A robot's wrist tilts ±130° between two cheeks. On one side it needs a hollow pivot, through which a fast shaft brings in the tool's drive.

- Datum: wrist centre; z along the tilt axis.
- Wrist housing: bore 46 H7 with its face at z 41.5; six M3 threads, 9.5 mm deep, on 53 mm.
- Cheek: ball bearing 60 x 78 x 10 from z 42.5 to 52.5, in which the pivot may float; lip seal for a 60 mm journal, touching at z 55.
- Fast shaft: 20 mm, up to 5,000 rpm, in two ball bearings 20 x 32 x 7. Their outer ends lie at z 32.5 and 58. A lip seal 20 x 28 x 4 goes between them.
- Fluid grease inside the housing must not leak out, past the shaft or round the pivot.
- Radial load on the cheek's bearing: 500 N.
- Tilt speed: 360°/s; IP67.
- Yearly quantity: 400.

Bearings and seals fix most diameters here, so the work is to fit them into 25.5 mm of length. A 46 mm spigot, 9 mm long, centres the part in the housing. Outside it, one plain 60 mm journal serves both the cheek's bearing and its lip seal.

The two shaft bearings sit in seats that open at opposite ends, with a 28 mm bore between them for the seal. An O-ring groove in the spigot stops grease creeping round the outside.

Six 3.4 mm holes run the full length of the journal. They leave 1.8 mm of wall under its surface, which 500 N does not trouble. But they open a way round the cheek's lip seal: water can creep between the bare faces at z 41.5, into the holes and out under the screw heads. Left dry, the joint would miss IP67. So I have anaerobic flange sealant put under each head, all round, when the pivot is screwed on, and what squeezes out wiped off. It shuts the holes' only way out, but sets slowly on blackened steel, so the heads' seats get activator first. On the face itself it could run into the cheek's bearing, 1 mm away, and glue fast the journal that must float there.

Two edges are shaped for the seals that pass them. A sharp edge at z 51 would shave the shaft's seal as it is pressed into the 28 mm bore, so the bore has a lead-in there, 1 mm long at 20°. At z 41.5 a 0.5 mm chamfer on the journal would start at 59 mm, too wide to enter the free lip of its seal, so the journal has a polished cone 2 mm long that starts at 58 mm. That leaves 9 mm of journal under the cheek's bearing, and still 0.8 mm outside the screw holes. The usual start for this size, 56 mm, would cut into them, as they reach 56.4 mm. So pass the journal through a thin fitting sleeve that holds the lip open, then draw the sleeve off over the outer end.

I turn it from C45 bar, plunge-grind the journal to between Ra 0.2 and 0.8, so that no turning marks lead water under the lip, and blacken it. The lip slides at only 0.19 m/s (30 mm × 6.3 rad/s), so I leave the journal unhardened and accept that its track should be looked at in service. Aluminium would wear sooner.

The part in FreeCAD (millimetres):

```python
"""Trunnion."""

from math import cos, radians, sin
import FreeCAD as App
import Part
from FreeCAD import Vector

CLEARANCE = {3: 3.4, 4: 4.5, 5: 5.5, 6: 6.6, 8: 9, 10: 11}
LEAD_IN = 0.5
PILOT_PLAY = 0.04  # off the diameter of a spigot
BEARING_PLAY = 0.02


def polar(radius, angle):
    return radius * cos(radians(angle)), radius * sin(radians(angle))


def ring(pcd, count, start=0.0):
    return [polar(pcd / 2, start + 360 * k / count) for k in range(count)]


GROOVE = (2.7, 1.6)  # width, depth
BEVEL_ENDS = (16.5, 32)
SHIM = 0.5  # between the inner shaft bearing and a bevel gear on the fast shaft; picked from 0.3 to 0.7 at assembly to set the mesh
BEVEL_SHOULDER = BEVEL_ENDS[1] + SHIM
SUPPORT_BEARING = (60, 78, 10)
SHAFT_BEARING = (20, 32, 7)
WRIST_HALF = 40
WRIST_BOSS = WRIST_HALF + 1.5
WRIST_TRUNNION_SEAT_D = 46
WRIST_TRUNNION_TAP_D = 3
TRUNNION_O_RING, TRUNNION_O_RING_Z = WRIST_TRUNNION_SEAT_D - GROOVE[1], 35.5
CROSS_SEAL = (20, 28, 4)
TRUNNION_END, TRUNNION_BORE = 58, CROSS_SEAL[1]
# Off the radius, length
SEAL_MOUTH = (0.36, 1)  # 20 degrees; the shaft's seal is pressed in over it
LIP_CONE = (1, 2)  # polished; it leads the journal into the cheek's lip seal, and stays clear of the screw holes


def bearing_seat(bearing, mouth, way, bore):
    """From its mouth inward: lead-in, seat and shoulder."""
    r, depth = bearing[1] / 2, bearing[2]
    return [(r + LEAD_IN, mouth), (r, mouth + way * LEAD_IN), (r, mouth + way * depth), (bore / 2, mouth + way * depth)]


TRUNNION_SPIGOT_R = (WRIST_TRUNNION_SEAT_D - PILOT_PLAY) / 2
TRUNNION_R = (SUPPORT_BEARING[0] - BEARING_PLAY) / 2
GROOVE_R = (TRUNNION_O_RING - GROOVE[1]) / 2
GROOVE_START, GROOVE_END = TRUNNION_O_RING_Z - GROOVE[0] / 2, TRUNNION_O_RING_Z + GROOVE[0] / 2

# Profiles of (radius, height)
TRUNNION_OUTSIDE = [
    (TRUNNION_SPIGOT_R - LEAD_IN, BEVEL_SHOULDER),
    (TRUNNION_SPIGOT_R, BEVEL_SHOULDER + LEAD_IN),
    (TRUNNION_SPIGOT_R, GROOVE_START),
    (GROOVE_R, GROOVE_START),
    (GROOVE_R, GROOVE_END),
    (TRUNNION_SPIGOT_R, GROOVE_END),
    (TRUNNION_SPIGOT_R, WRIST_BOSS),
    (TRUNNION_R - LIP_CONE[0], WRIST_BOSS),
    (TRUNNION_R, WRIST_BOSS + LIP_CONE[1]),
    (TRUNNION_R, TRUNNION_END),
]
TRUNNION_SEATS = (
    [*bearing_seat(SHAFT_BEARING, TRUNNION_END, -1, TRUNNION_BORE + 2 * SEAL_MOUTH[0]),
     (TRUNNION_BORE / 2, TRUNNION_END - SHAFT_BEARING[2] - SEAL_MOUTH[1])],
    bearing_seat(SHAFT_BEARING, BEVEL_SHOULDER, 1, TRUNNION_BORE),
)

profile = [Vector(r, 0, z) for r, z in TRUNNION_OUTSIDE + TRUNNION_SEATS[0] + TRUNNION_SEATS[1][::-1]]
face = Part.Face(Part.makePolygon(profile + profile[:1]))
trunnion = face.revolve(Vector(0, 0, 0), Vector(0, 0, 1), 360)

# They pass the cheek's lip seal: flange sealant under each screw head shuts them
TRUNNION_HOLES = [
    Part.makeCylinder(CLEARANCE[WRIST_TRUNNION_TAP_D] / 2, TRUNNION_END - WRIST_BOSS + 2, Vector(x, y, WRIST_BOSS - 1))
    for x, y in ring(53, 6, 30)
]
trunnion = trunnion.cut(TRUNNION_HOLES)

result = trunnion
Part.show(result)
```
